Design the link between shoulder and elbow of a robot arm that carries 20 kg at 1,760 mm from its shoulder axis. The link starts 168 mm from that axis and is 544 mm long; into each end goes a metal spigot of Ø131.9 mm, 36 mm long, with eight radial M5 threads 9 mm from the link's end, the first at 22.5°, and the collars behind the spigots are Ø143 mm. The threads at 22.5° and −22.5° also hold a hose bracket and, between it and the link, a steel strap of 16 x 0.8 mm that goes round the link and covers the other six screws; wires run through the middle. Bending peaks at 1,030 N m, the link's own share of the sag at the load should stay under 1 mm, and people work beside it; 200 a year.

Stiffness decides here, not strength. A round 6061-T6 tube of 140 x 4.5 mm has a second moment of 4.4 million mm⁴ and sags 0.6 mm at the load. Where it is bored for the spigots, 1,030 N m gives 1,030,000 / 56,500 = 18 MPa before the screw holes are counted, so they have ample margin.

Extruded tube needs only its ends machined. Each end is faced to length and bored to Ø132 over 38 mm, which leaves a 0.05 mm bond line round the spigot and 2 mm beyond its tip. A chamfer leads the spigot in.

Eight screws at each end back up the adhesive. Six of them are countersunk, with heads 0.4 mm under the surface, so the strap lies flat over them. The two under the hose bracket have plain 5.5 mm holes, since their heads lie on the bracket.

The part in FreeCAD (millimetres):

```python
"""Upper arm tube."""

import math
import FreeCAD as App
import Part
from FreeCAD import Vector

UPPER_ARM = 880         # J2 to J3
LEAD = 0.5              # lead-in chamfer
SUNK = 0.4              # of a countersunk head under a round face
CLEARANCE = {5: 5.5}
SINK = 2.24             # head of ISO 10642, in thread diameters
SPIGOT, TUBE_SCREW_Z, TUBE_SCREWS = 36, 9, 8
SHOULDER_REACH = 168
ELBOW_REACH = 168
TUBE_D, WALL, SCREW = 140, 4.5, 5
LENGTH = UPPER_ARM - SHOULDER_REACH - ELBOW_REACH


def polar(r, angle, z=0):
    return Vector(r * math.cos(math.radians(angle)), r * math.sin(math.radians(angle)), z)


def turned(*corners):
    """A turned shape, from corners (diameter, z)."""
    points = [Vector(d / 2, 0, z) for d, z in corners]
    face = Part.Face(Part.makePolygon(points + points[:1]))
    return face.revolve(Vector(0, 0, 0), Vector(0, 0, 1), 360)


def around(d, count, z):
    """Places round a cylinder, half a step off the x axis."""
    angles = [(k + 0.5) * 360 / count for k in range(count)]
    return [App.Placement(polar(d / 2, a, z), App.Rotation(Vector(0, 0, 1), polar(1, a))) for a in angles]


def tube_holes():
    """At each end the first and the last screw also carry a hose holder; the others are countersunk."""
    d, depth, head = CLEARANCE[SCREW], WALL + 1, SINK * SCREW + 2 * SUNK
    above = 1           # metal that may stand over the face
    plain = Part.makeCylinder(d / 2, depth + above, Vector(0, 0, -depth))
    countersunk = turned((0, above), (head, above), (head, 0), (d, (d - head) / 2), (d, -depth), (0, -depth))
    holes = []
    for z in (TUBE_SCREW_Z, LENGTH - TUBE_SCREW_Z):
        ring = around(TUBE_D, TUBE_SCREWS, z)
        holes += [countersunk.transformed(p.toMatrix()) for p in ring[1:-1]]
        holes += [plain.transformed(p.toMatrix()) for p in (ring[0], ring[-1])]
    return holes


bore, seat, deep = TUBE_D - 2 * WALL, TUBE_D - 2 * WALL + 1, SPIGOT + 2
tube = turned(
    (seat, LEAD), (seat + 2 * LEAD, 0), (TUBE_D, 0),
    (TUBE_D, LENGTH), (seat + 2 * LEAD, LENGTH), (seat, LENGTH - LEAD),
    (seat, LENGTH - deep), (bore, LENGTH - deep - 1), (bore, deep + 1), (seat, deep),
)

result = tube.cut(tube_holes())
Part.show(result)
```
